This is the left lower leg's main link in a walking exoskeleton, 25 a year, between a length-setting bar from the knee and the ankle's pitch pin; walking bends it sideways with 300 N·m. From the ankle axis and the leg's middle plane, the bar is 50 mm deep, lies 75 to 97 mm outboard, ends between 140 and 210 mm up with a 14 mm nut arm below it, and needs 2 mm each side for guide strips; its screw turns in a 13 mm bore 86 mm outboard, 63 mm forward and 246 mm up. The pin has a 32 mm seat ending 80 mm outboard and six M6 on a 45 mm circle; beyond it swings the ankle's 66 mm bearing drum, whose 12 mm stop pin, 52 mm from the axis, may travel 30°, and a drive carrier bolts on 78 mm behind.

Guide channel, screw bearing and ankle eye must stay in line, so they are milled in one piece of 7075-T6, 37.2 mm thick, and hard anodised.

- The channel is 54 mm wide: the bar and two strip spaces. A notch in its front lets the nut arm through. A ledge at 126 mm and the notch's top at 210 mm stop the arm at the shortest and longest settings.
- A strut beside the calf joins channel and ankle. A pocket lightens it, leaving a 6 mm web.
- Round the eye the frame is cut back to 17 mm, so the bearing drum can swing outside it. Beside the pin hole 75 mm of width remains: 300 N·m / (75 × 17² / 6) gives about 83 MPa.
- A curved slot 12.4 mm wide and 10 mm deep takes the stop pin and ends the ankle's pitch.

The rear face has five M5 threads for the carrier.

The part in FreeCAD (millimetres):

```python
"""Left shank frame."""

import math
import FreeCAD as App
import Part
from FreeCAD import Vector

J4_FACE = 222
SHANK_RANGE = (380, 450)
LEG_X = 125
SLANT = 38  # the subtalar axis rises from heel to instep
RANGES = {"hip abduction": (-10, 17), "hip rotation": (-10, 20), "hip flexion": (-15, 115),
          "knee": (0, 110), "ankle pitch": (-9, 16), "ankle roll": (-18, 18)}
SLIP = 0.03
LEAD_IN = 0.5
PLAY = 0.2  # under a lid, or under a cap that clamps a bearing
SEAM = 0.5
PITCH = {3: 0.5, 4: 0.7, 5: 0.8, 6: 1, 8: 1.25, 10: 1.5, 12: 1.75}
TAP_DRILL = {3: 2.5, 4: 3.3, 5: 4.2, 6: 5, 8: 6.8, 10: 8.5, 12: 10.2}
OVERTRAVEL = 2.5
STRIP_ROOM = 2
GIB_LOCATOR = (6, 10)
SHANK_LOCATOR_Z = 217
TOP_PLATE_T = 9
NUT_ARM_T = 14
SPINDLE_JOURNAL = 13
SHANK_BAR_T, SHANK_BAR_HALF, SHANK_BAR_END = 22, 25, -240
SHANK_BAR_X = J4_FACE - SHANK_BAR_T
FRAME_X, FRAME_TOP, FRAME_REAR, FRAME_FRONT = (60, J4_FACE - LEG_X + PLAY), 288, 78, -38
FRAME_LUG_Z, FRAME_HEEL_Z, SHANK_SPINDLE, SHANK_CLAMP = 246, 8, (86, -63), (86, 276)
FRAME_POCKET = [(34, 50, 10), (59, 50, 10), (59, 188, 10), (34, 188, 10)]
FRAME_RELIEF = [(-50, 40), (22, 40, 22), (56, 4), (90, 4), (90, -70), (-50, -70)]  # room for the ankle cross
FRAME_EAR_X, FRAME_EAR_Z = 68, -38  # the ear for the pitch stop is set back from the heel cup
SHANK_LID_SCREWS = [(-32.5, 228), (-32.5, 246), (-32.5, 264), (36, 222), (36, 250), (36, 278)]
CALF_SIDE_SCREWS = [(62, 200), (69.5, 39)]
CARRIER_SCREWS = [(91, z) for z in (22, 56, 90, 124, 158)]
PITCH_FACE = 80
ROLL_RISE = 11  # the subtalar axis passes this far from the pitch axis, and its drum leaves room for the heel
PIVOT_PAIR = (25, 52, 30)
PIVOT_GAP = 4
PIVOT_D = 66
PIVOT_END = PIVOT_GAP + PIVOT_PAIR[2]
PIN_SEAT = (32, 17)
PIN_CIRCLE = 45
PIVOT_SPIGOT = 1.7
DRUM_ENDS = 1, PIVOT_END + PIVOT_SPIGOT - PLAY
STOP_PIN_D = 12
PITCH_STOP = (52, 45)
PITCH_STOP_ANGLE = math.degrees(math.asin(ROLL_RISE / PITCH_STOP[0]))  # the pin stands in the middle of the cross's arm
X, Y, Z = Vector(1, 0, 0), Vector(0, 1, 0), Vector(0, 0, 1)


def polar(r, angle, centre=Vector(0, 0, 0)):
    """A point in the YZ plane, its angle counted from +y towards +z."""
    return centre + Vector(0, r * math.cos(math.radians(angle)), r * math.sin(math.radians(angle)))


def bolt_circle(d, count, start):
    """Evenly spaced spots."""
    return [polar(d / 2, start + 360 * k / count) for k in range(count)]


def corner(before, at, after, r):
    """Start, middle and end of the arc that rounds a corner."""
    a, b = (before - at).normalize(), (after - at).normalize()
    half = a.getAngle(b) / 2
    return at + a * (r / math.tan(half)), at + (a + b).normalize() * (r / math.sin(half) - r), at + b * (r / math.tan(half))


def outline(points):
    """Face in the YZ plane through corners (y, z) or (y, z, radius)."""
    spots = [Vector(0, p[0], p[1]) for p in points]
    runs = [corner(spots[k - 1], spots[k], spots[(k + 1) % len(spots)], p[2]) if p[2:] else (spots[k],)
            for k, p in enumerate(points)]
    edges = []
    for k, run in enumerate(runs):
        if len(run) == 3:
            edges.append(Part.Arc(*run).toShape())
        onward = runs[(k + 1) % len(runs)][0]
        if (onward - run[-1]).Length > 1e-6:
            edges.append(Part.LineSegment(run[-1], onward).toShape())
    return Part.Face(Part.Wire(edges))


def slot_arc(r, start, end, width):
    """Face in the YZ plane: a slot with round ends along an arc about the origin."""
    half, middle = width / 2, (start + end) / 2
    inner, outer = r - half, r + half
    return Part.Face(Part.Wire([
        Part.Arc(polar(outer, start), polar(outer, middle), polar(outer, end)).toShape(),
        Part.Arc(polar(outer, end), polar(half, end + 90, polar(r, end)), polar(inner, end)).toShape(),
        Part.Arc(polar(inner, end), polar(inner, middle), polar(inner, start)).toShape(),
        Part.Arc(polar(inner, start), polar(half, start - 90, polar(r, start)), polar(outer, start)).toShape(),
    ]))


def prism(start, end, face):
    """Extrudes a face of the YZ plane from one x to another."""
    return face.translated(X * start).extrude(X * (end - start))


def block(x0, x1, y0, y1, z0, z1):
    return Part.makeBox(x1 - x0, y1 - y0, z1 - z0, Vector(x0, y0, z0))


def holes(spots, into, d, depth):
    return [Part.makeCylinder(d / 2, depth, spot, into) for spot in spots]


def tapped(spots, into, thread, depth):
    """Blind threads, drilled three pitches deeper."""
    return holes(spots, into, thread, depth) + holes(spots, into, TAP_DRILL[thread], depth + 3 * PITCH[thread])


def bore(spot, into, d, depth, mouth=LEAD_IN):
    return [Part.makeCone(d / 2 + mouth, d / 2, mouth, spot, into), Part.makeCylinder(d / 2, depth, spot, into)]


def make_left_shank_frame():
    """Channel for the slider, lug for the spindle, a strut beside the calf, and the eye of the ankle pin with the slot that ends its pitch."""
    guide, lug = SHANK_BAR_HALF + STRIP_ROOM, SHANK_SPINDLE[1] - 9.5
    low, high = SHANK_RANGE[0] + SHANK_BAR_END - NUT_ARM_T, SHANK_RANGE[1] + SHANK_BAR_END  # the nut arm's two stops
    eye = PITCH_FACE - PIN_SEAT[1]
    swept = [PITCH_STOP_ANGLE - SLANT - angle - math.copysign(OVERTRAVEL, angle) for angle in RANGES["ankle pitch"][::-1]]
    side = [(FRAME_REAR, FRAME_HEEL_Z, 6), (FRAME_REAR, 236, 10), (48, FRAME_TOP, 6), (FRAME_FRONT, FRAME_TOP, 3), (FRAME_FRONT, FRAME_LUG_Z + TOP_PLATE_T, 6),
            (lug, FRAME_LUG_Z + TOP_PLATE_T), (lug, FRAME_LUG_Z), (FRAME_FRONT, FRAME_LUG_Z, 7), (FRAME_FRONT, 180, 10), (guide, 164, 7), (guide, low, 7),
            (12, low), (22, 70, 30), (-20, 14), (-4, -20), (24, -62, 12), (55, -41, 30)]

    frame = prism(*FRAME_X, outline(side))
    frame = frame.fuse(Part.makeCylinder(PIVOT_D / 2, FRAME_X[1] - FRAME_X[0], X * FRAME_X[0], X)).removeSplitter()
    # the two corners where the eye meets the strut
    meets = [e for e in frame.Edges
             if abs(math.hypot(e.CenterOfMass.y, e.CenterOfMass.z) - PIVOT_D / 2) < 1e-3]
    frame = frame.makeFillet(12, meets)

    channel = SHANK_BAR_X - LEG_X - SLIP
    slot_depth = PITCH_STOP[1] + SEAM - DRUM_ENDS[1]
    tools = [
        block(channel, FRAME_X[1], -guide, guide, 150, FRAME_TOP),
        block(channel, FRAME_X[1], FRAME_FRONT, 0, 150, high),
        prism(PITCH_FACE, FRAME_X[1], outline(FRAME_RELIEF)),
        prism(FRAME_X[0] + 6, FRAME_X[1], outline(FRAME_POCKET)),
        prism(FRAME_X[0], eye, outline(FRAME_RELIEF)),
        block(FRAME_X[0], FRAME_EAR_X, FRAME_FRONT, FRAME_REAR, 2 * FRAME_EAR_Z, FRAME_EAR_Z),
        prism(PITCH_FACE - slot_depth, PITCH_FACE, slot_arc(PITCH_STOP[0], *swept, STOP_PIN_D + 2 * PLAY)),
    ]
    tools += bore(X * eye, X, *PIN_SEAT)
    tools += holes([X * eye + spot for spot in bolt_circle(PIN_CIRCLE, 6, 120 - SLANT)], X, 6, PIN_SEAT[1])
    tools += bore(Vector(*SHANK_SPINDLE, FRAME_LUG_Z + TOP_PLATE_T), -Z, SPINDLE_JOURNAL, TOP_PLATE_T)
    tools += holes([Vector(SHANK_CLAMP[0], FRAME_FRONT, SHANK_CLAMP[1])], Y, 8, -FRAME_FRONT - guide)
    tools += holes([Vector(SHANK_CLAMP[0], FRAME_FRONT, SHANK_LOCATOR_Z)], Y, GIB_LOCATOR[0], -FRAME_FRONT - guide)
    tools += tapped([Vector(FRAME_X[1], y, z) for y, z in SHANK_LID_SCREWS], -X, 5, 13)
    tools += tapped([Vector(x, FRAME_REAR, z) for x, z in CARRIER_SCREWS], -Y, 5, 13)
    tools += tapped([Vector(FRAME_X[1], y, z) for y, z in CALF_SIDE_SCREWS], -X, 4, 9)
    for tool in tools:
        frame = frame.cut(tool)
    return frame.removeSplitter()


result = make_left_shank_frame()
Part.show(result)
```
